Inside a spraying drone's hub, the tank and batteries hang from four points, and at each one this part ties the 3 mm lower plate to the 4 mm upper plate so that both share the load. The plates' facing sides are 76 mm apart; from below comes an M6 bolt that reaches 12 mm past the lower plate, and from above an M6 screw that reaches 12 mm past the upper one, on the same line. Each point pulls down with up to 500 N at full thrust, the hub may be damp, and 600 are needed a year.

A tie with a thread at each end is a plain turned part, so I cut it from drawn 6061 bar, then face, chamfer and tap it. Its length is the plates' gap, 76 mm, and facing both ends square keeps the plates parallel.

The load hardly matters: 500 N over the 173 mm² round a thread is 2.9 MPa. The diameter comes from the ends. It leaves 5 mm of metal round each M6 thread, and a ring of about 142 mm² to press on the plate round its 6.6 mm hole, so that a tightened screw does not crush the plate.

Both threads are 16 mm deep. The screws use 12 mm, twice their diameter, which suits aluminium, and neither can bottom before it clamps. The two ends are alike, so it cannot go in upside down. Anodising keeps it from corroding.

CAD program (build123d, mm):

```python
"""Hub pillar."""

from build123d import *

PITCH = {2.5: 0.45, 3: 0.5, 4: 0.7, 5: 0.8, 6: 1, 8: 1.25, 10: 1.5}  # ISO metric coarse
LEAD_IN = 0.5
BRACKET_LOW, BRACKET_HIGH = -40, 36
HUB_PILLAR_D, PILLAR_TAP = 16, 16
UP = (Align.CENTER, Align.CENTER, Align.MIN)
DOWN = (Align.CENTER, Align.CENTER, Align.MAX)


def underside(z):
    """A plane that looks down; it mirrors y."""
    return Plane((0, 0, z), x_dir=(1, 0, 0), z_dir=(0, 0, -1))


def drilled(plane, places, d, depth):
    with Locations(*[plane.location * Pos(*place) for place in places]):
        Cylinder(d / 2, depth, align=DOWN, mode=Mode.SUBTRACT)


def tapped(plane, places, d, depth):
    """Blind threads, drilled three pitches deeper."""
    drilled(plane, places, d, depth)
    drilled(plane, places, d - PITCH[d], depth + 3 * PITCH[d])


CENTRE = [(0, 0)]

height = BRACKET_HIGH - BRACKET_LOW
with BuildPart() as pillar:
    Cylinder(HUB_PILLAR_D / 2, height, align=UP)
    chamfer(pillar.edges().filter_by(GeomType.CIRCLE), LEAD_IN)
    tapped(Plane.XY.offset(height), CENTRE, 6, PILLAR_TAP)
    tapped(underside(0), CENTRE, 6, PILLAR_TAP)

result = pillar.part
```
